A steering servo needs its underside closed, with its cable held where it leaves. Heights are measured down from the joint with the case above, positions from the case centre.

- Case above: outside 40.25 × 20.25 mm, walls 1.2 mm, with a 2.1 mm radius tube round each screw.
- Screws: four, 2 mm, at (±17.7, ±7.6). Heads are 3.2 across and 1.3 high, and bear 3.2 mm below the joint.
- Circuit board: underside at 2.3 mm, 15.2 wide. It is carried from above and must not be loaded in normal use; solder tags reach 3.0 mm.
- Motor: upright can 17 mm across, its axis on the centre line, 9.9 mm from the centre on the side away from the cable. The can reaches 1.0 mm below the joint.
- Cable grommet, at the middle of one end: soft neck 6 wide, 3.3 high and 1.4 long between flanges. It must be pinched by about 0.5 mm.
- Room: 8 mm below the joint; the whole passes a 41 × 20.5 mm opening.
- Dust and damp air. 200,000 a year.

The solder tags end 3.0 mm down, so a cover 5 mm high with a 1.2 mm floor clears them and stays well inside the 8 mm. It is an ABS moulding, drawn straight from its rim.

The screw heads sit in counterbores 1.8 mm deep, which buries their 1.3 mm height. That leaves 3.2 mm of plastic under clamp load.

The grommet drops into an open notch, 6 wide and 2.8 high. The case above closes the notch and squeezes the 3.3 mm neck by 0.5 mm, so no clip is needed.

Two 1.8 mm posts stop 0.25 mm short of the board. They back it if it is pushed down but do not load it otherwise.

Four tabs, 3 mm wide, rise 0.9 mm inside the case walls and locate the cover sideways.

The model, in build123d:

```python
"""Bottom cover. z runs up from its underside, so the joint with the case above is at z = 5; the cable leaves at the +x end."""

import math
from build123d import *

CASE_L = 40
CASE_W = 20
CORNER_R = 0.8
HIGH_SEAM = 23
LOW_SEAM = 5
DRAFT, SHORT_DRAFT = 0.5, 1  # degrees, on deep and on shallow walls
WALL = 1.2
ROOM_R, ROOT_R = 0.6, 0.35  # upright inside corners, and those at floors and webs
LIP_T, LIP_H, LIP_PLAY = 0.9, 0.9, 0.1  # lips and tabs that locate the covers
TAB_L, TAB_XS = 3, (-4, 12.5)
CLEARANCE = 0.25
EAR_Z = 26.7
MOTOR_Z = 21
MOTOR_L = 17
STANDOFF_H = 0.5
BOARD_T = 0.8
BOARD_Z = MOTOR_Z - MOTOR_L - STANDOFF_H - BOARD_T
POST_X, POST_Y, POST_D = 12.5, 6, 1.8
LEDGE_Z = BOARD_Z - CLEARANCE  # motor and potentiometer carry the board; the cover stays clear of it
SCREW_X, SCREW_Y, SCREW_Z = 17.7, 7.6, 1.8
SCREW_HOLE_D = 2.2
COUNTERBORE_D = 3.35
TUBE_R = 2.1
SEAT_R = 2.6
RELIEF_W = 6
RELIEF_H = 2.8
SCREW_PLACES = [(sx * SCREW_X, sy * SCREW_Y) for sx in (1, -1) for sy in (1, -1)]


def lean(height, angle=DRAFT):
    """How far a drafted wall moves over a height."""
    return height * math.tan(math.radians(angle))


HIGH_L, HIGH_W = (size - 2 * lean(EAR_Z - HIGH_SEAM) for size in (CASE_L, CASE_W))
LOW_L, LOW_W = (size + 2 * lean(HIGH_SEAM - LOW_SEAM) for size in (HIGH_L, HIGH_W))
RELIEF_X = (LOW_L - WALL) / 2


def drafted(sketch, z_from, z_to, angle=DRAFT):
    """A prism that has the sketch's size at z_from and narrows toward z_to."""
    prism = Solid.extrude(sketch.face().translate((0, 0, z_from)), (0, 0, z_to - z_from))
    return prism.draft(prism.faces().sort_by(Axis.Z)[1:-1], Plane((0, 0, z_from), z_dir=(0, 0, z_to - z_from)), angle)


def post(x, y, d, z_from, z_to, angle=SHORT_DRAFT):
    """A round boss or hole that is d across at z_from and narrows toward z_to."""
    height, plane = abs(z_to - z_from), Plane((x, y, z_from), x_dir=(1, 0, 0), z_dir=(0, 0, z_to - z_from))
    if not angle:
        return Solid.make_cylinder(d / 2, height, plane)
    return Solid.make_cone(d / 2, d / 2 - lean(height, angle), height, plane)


def rounded(hollow, z):
    """A hollow whose floor, at height z, meets its walls in a radius."""
    return hollow.fillet(ROOT_R, [e for e in hollow.edges().filter_by(Plane.XY) if abs(e.center().Z - z) < 0.01])


def plate(length, width, radius=0, x=0, y=0):
    """A rectangle about x, y."""
    with BuildSketch() as sketch:
        with Locations((x, y)):
            RectangleRounded(length, width, radius) if radius else Rectangle(length, width)
    return sketch.sketch


def room_outline(length, width, boss_r, radius=ROOM_R):
    """The inside of a case piece: a rectangle less the four screw bosses."""
    with BuildSketch() as sketch:
        Rectangle(length, width)
        with GridLocations(2 * (SCREW_X + boss_r), 2 * (SCREW_Y + boss_r), 2, 2):
            RectangleRounded(4 * boss_r, 4 * boss_r, boss_r, mode=Mode.SUBTRACT)
        corners = [v for v in sketch.vertices() if abs(v.X) > length / 2 - 0.01 or abs(v.Y) > width / 2 - 0.01]
        if radius:
            fillet(corners, radius)
    return sketch.sketch


def relief_notch():
    """The opening for the strain relief in the rim of the bottom cover; the middle case shuts it."""
    return Solid.make_box(2 * WALL, RELIEF_W, RELIEF_H, Plane((RELIEF_X - WALL, -RELIEF_W / 2, LOW_SEAM - RELIEF_H)))


with BuildPart() as cover:
    add(drafted(plate(LOW_L, LOW_W, CORNER_R + lean(HIGH_SEAM - LOW_SEAM)), LOW_SEAM, 0, SHORT_DRAFT))
    fillet(cover.edges().group_by(Axis.Z)[0], 0.4)
    # Tray, with a ledge over each screw head and two posts that back the board
    add(drafted(room_outline(LOW_L - 2 * WALL, LOW_W - 2 * WALL, TUBE_R), LOW_SEAM, LEDGE_Z, SHORT_DRAFT), mode=Mode.SUBTRACT)
    inset = 2 * (WALL + lean(LOW_SEAM - LEDGE_Z, SHORT_DRAFT))
    add(rounded(drafted(room_outline(LOW_L - inset, LOW_W - inset, SEAT_R), LEDGE_Z, WALL, SHORT_DRAFT), WALL), mode=Mode.SUBTRACT)
    add([post(POST_X, y, POST_D, WALL, LEDGE_Z) for y in (POST_Y, -POST_Y)])
    # Four tabs on the side walls rise into the middle case
    lip_y, root = LOW_W / 2 - WALL - LIP_PLAY - LIP_T / 2, LIP_T + WALL / 2
    grow = 2 * lean(LOW_SEAM - WALL)
    for x in TAB_XS:
        for way in (1, -1):
            add(drafted(plate(TAB_L + grow, root + grow, x=x, y=way * (lip_y + (root - LIP_T) / 2)), WALL, LOW_SEAM))
            add(drafted(plate(TAB_L, LIP_T, x=x, y=way * lip_y), LOW_SEAM, LOW_SEAM + LIP_H, 5))
    add(relief_notch(), mode=Mode.SUBTRACT)
    # Sunk seats of the case screws
    for x, y in SCREW_PLACES:
        add([post(x, y, COUNTERBORE_D + 2 * lean(SCREW_Z), 0, SCREW_Z, DRAFT), post(x, y, SCREW_HOLE_D, SCREW_Z, LOW_SEAM, 0)], mode=Mode.SUBTRACT)

result = cover.part
```
